- Short shaft in a robot's wrist, from a mitre gear to the input of the last gearbox. Datum: the mitre gears' apex, z along the shaft.
- Mitre gear: bore 15, back at z 38, 5 mm key 16 long. A 2 mm shim behind it sets the backlash. It must not creep off.
- Lip seal for a 35 mm shaft, z 81 to 89, fitted from the gearbox's side.
- One ball bearing, bore 25, z 89 to 106, locates the shaft and goes on from the same side.
- Gearbox input: bore 20, z 145 to 177, 6 mm key 20 long. The gearbox slides on last.
- Up to 40 N m at 2,600 rpm, reversing.
- Runs in grease. We need 60 of these yearly.

The order of fitting sets the steps. From the gearbox's end the diameters rise 20, 25, 35 and 38, so bearing and seal slide on without crossing a larger step. The 35 mm step is both the bearing's shoulder and the seal's track. At 2,600 rpm the lip runs at 4.8 m/s, and above 4 m/s a track should have 55 HRC. Quenched and tempered 42CrMo4 has only about 32, and the lip would wear a groove in it. So the track is induction-hardened to 55 HRC, some 1.5 mm deep, and then ground.

The 38 mm collar ends at z 40 and backs the shim and the gear. An M5 thread in the end takes a screw and washer that hold the gear on its 15 mm journal. In that journal 40 N m gives 16T/πd³ = 60 MPa of shear before the keyway's notch. The teeth, at a mean radius of 21 mm, also push sideways with 1.9 kN. At the journal's root, 19 mm away, that bends the shaft with 36 N m, or 32M/πd³ = 108 MPa; with the shear this makes 150 MPa. At the bearing it is 145 N m, and some 120 N m are left at z 108, where the 20 mm end begins. Notches aside, that is the weakest section: 153 MPa of bending, and 160 MPa with the shear.

Quenched and tempered 42CrMo4 stands about 400 MPa of reversing bending. A sharp corner can raise the stress 2.5 times, which at z 108 makes 400 MPa and leaves no room. So the corner at z 108 has a radius of 2 mm, and that at z 40 one of 0.5 mm. Both stay under 300 MPa. The shim must not ride on the smaller radius: its designer is asked to chamfer its bore by 0.7 mm on the collar's side. The bearing's corner at z 89 stays sharp: the shaft is 25 mm thick there and has 87 MPa, so even 2.5 times that is only some 220 MPa. The gear's keyway ends at z 38, where the bending is 95 MPa. Its notch can raise that 3 times and the shear 1.8 times, which together make some 340 MPa: the steel stands this too, but with little to spare.

The gear and bearing journals are 0.012 mm over size for a firm seat. The 20 mm end is 0.02 under, so the gearbox slides on, and it stops at z 175, inside the input bore. The piece is turned, the seal's track is hardened, and track and seats are ground.

The model, in OpenSCAD:

```openscad
// Flange spindle.

$fn = 96;

LEAD = 0.5;  // lead-in chamfer of seats, spigots and shaft ends
PRESS = 0.012;  // journals (k5, m5) are this much over their hubs and bearings
SLIDE = 0.02;  // play of floating bearing rings and of sliding shaft ends (H7/g6)

// M5
PITCH = 0.8;
CORE = 4.2;
TAP = 5;
THREAD = 12;
POINT = 0.3;  // a drill's point, in diameters

// DIN 6885 A: width, length, depth in the shaft
KEY_6 = [6, 20, 3.5];
MITRE_KEY_5 = [5, 16, 3];

SHIM_T = 2;
SMALL_MITRE_BACK = 38;  // from the apex
BEARING_6305_W = 17;

SPINDLE_BEARING_Z = 89;
THROUGH_BEARING_Y = SMALL_MITRE_BACK + SHIM_T;
SPINDLE_CLIP_Z = SPINDLE_BEARING_Z + BEARING_6305_W;

J15 = 15 + PRESS;
J25 = 25 + PRESS;
S20 = 20 - SLIDE;
S35 = 35 - SLIDE;  // the seal's track: it is induction-hardened to 55 HRC, then ground
COLLAR_D = 38;

SMALL_END = 20.5;  // shaft end and key under the mitre gear, from the apex
SMALL_KEY = 29.8;
COLLAR_END = SPINDLE_BEARING_Z - 12;
STEP_Z = SPINDLE_CLIP_Z + 2;
END = 175;

// radii of the corners that bending strains most; the shim's bore must be chamfered by 0.7 to clear the first
SHIM_ROOT = 0.5;
CLIP_ROOT = 2;

function arc(x, y, r, from, to, steps = 24) =
    [for (i = [0:steps]) let (a = from + (to - from) * i / steps) [x + r * cos(a), y + r * sin(a)]];

module bar() {
    rotate_extrude()
        polygon(concat(
            [[0, SMALL_END], [J15 / 2 - LEAD, SMALL_END], [J15 / 2, SMALL_END + LEAD]],
            arc(J15 / 2 + SHIM_ROOT, THROUGH_BEARING_Y - SHIM_ROOT, SHIM_ROOT, 180, 90),
            [
                [COLLAR_D / 2 - LEAD, THROUGH_BEARING_Y], [COLLAR_D / 2, THROUGH_BEARING_Y + LEAD],
                [COLLAR_D / 2, COLLAR_END - LEAD], [COLLAR_D / 2 - LEAD, COLLAR_END],
                [S35 / 2, COLLAR_END],
                [S35 / 2, SPINDLE_BEARING_Z - LEAD], [S35 / 2 - LEAD, SPINDLE_BEARING_Z],
                [J25 / 2, SPINDLE_BEARING_Z],
                [J25 / 2, STEP_Z - LEAD], [J25 / 2 - LEAD, STEP_Z]
            ],
            arc(S20 / 2 + CLIP_ROOT, STEP_Z + CLIP_ROOT, CLIP_ROOT, 270, 180),
            [[S20 / 2, END - LEAD], [S20 / 2 - LEAD, END], [0, END]]
        ));
}

module keyseat(d, z, key) {
    w = key[0];
    length = key[1];
    in_shaft = key[2];
    translate([d / 2 - in_shaft, 0, z])
        rotate([0, 90, 0])
            linear_extrude(in_shaft + 1)
                hull()
                    for (side = [-1, 1])
                        translate([side * (length - w) / 2, 0])
                            circle(d = w);
}

// Goes down from z = 0
module tapped_hole() {
    depth = THREAD + 2 * PITCH;
    rotate_extrude()
        polygon([
            [0, -depth - POINT * CORE], [CORE / 2, -depth],
            [CORE / 2, -THREAD], [TAP / 2, -THREAD],
            [TAP / 2, 1], [0, 1]
        ]);
}

difference() {
    bar();
    keyseat(15, SMALL_KEY, MITRE_KEY_5);
    keyseat(20, 161, KEY_6);
    translate([0, 0, SMALL_END])
        rotate([180, 0, 0])
            tapped_hole();
}
```
